- Seals an electrical box against rain and splashes where its cover closes on it.
- Datum: the centre of the four cover screws, which stand at ±63 mm across and ±75 mm up.
- Box: a flat flange 148 x 172 mm with 11 mm corners. Its mouth is 87 mm wide, from 77 mm below the datum to 74 mm above, with 8 mm corners.
- Cover: a rib 1.7 mm wide at its tip runs round the mouth, its middle 4 mm outside the edge, with an 8 mm drain gap at the bottom. It stops 3.3 mm from the flange. Round bosses, 10.6 mm across, surround the screws and touch the flange.
- The cover is opened for service and must seal again.
- Outdoors, up to 45 °C. 2,000 a year.

The bosses set the gap, so the gasket must be soft enough to let them touch the flange. It is closed-cell EPDM sponge, which does not soak up water and stands weather.

At 5 mm thick it is squeezed by 1.7 mm, or 34%, under the rib. That takes up unevenness in two moulded parts at a low screw force.

It covers the whole flange, and its opening follows the mouth. The narrowest band, below the mouth, is 9 mm wide, so the rib still has 4 mm of foam outside it. Four 11.5 mm holes fit round the bosses, which hold the gasket in place while the cover goes on. A steel-rule die cuts it from flat sheet in one stroke.

The model, in FreeCAD:

```python
"""Cover gasket. Closed-cell EPDM sponge; the cover's bosses locate it and limit its squeeze.

The datum, the centre of the four cover screws, lies at x = -79, y = 94. y points up, and z from the box's flange to the cover.
"""

import FreeCAD as App
import Part
from FreeCAD import Vector

COVER_SCREWS = [(x, z) for x in (-142, -16) for z in (19, 169)]
BOX_X = (-122.5, -35.5)
BOX_Z = (17, 168)
BOX_R = 8
GASKET_T = 5
GASKET_EDGE = 11
GASKET_HOLE = 11.5


def rounded_plate(low, high, radius):
    """A gasket-thick plate between two opposite corners, with its corners rounded."""
    plate = Part.makeBox(
        high[0] - low[0], high[1] - low[1], GASKET_T, Vector(low[0], low[1], 0)
    )
    corners = [e for e in plate.Edges if e.BoundBox.ZLength > GASKET_T / 2]
    return plate.makeFillet(radius, corners)


(left, low), (right, high) = min(COVER_SCREWS), max(COVER_SCREWS)

outer = rounded_plate(
    (left - GASKET_EDGE, low - GASKET_EDGE),
    (right + GASKET_EDGE, high + GASKET_EDGE),
    GASKET_EDGE,
)
opening = rounded_plate((BOX_X[0], BOX_Z[0]), (BOX_X[1], BOX_Z[1]), BOX_R)

holes = [
    Part.makeCylinder(GASKET_HOLE / 2, GASKET_T, Vector(x, y, 0))
    for x, y in COVER_SCREWS
]
gasket = outer.cut([opening] + holes)

result = gasket
Part.show(result)
```
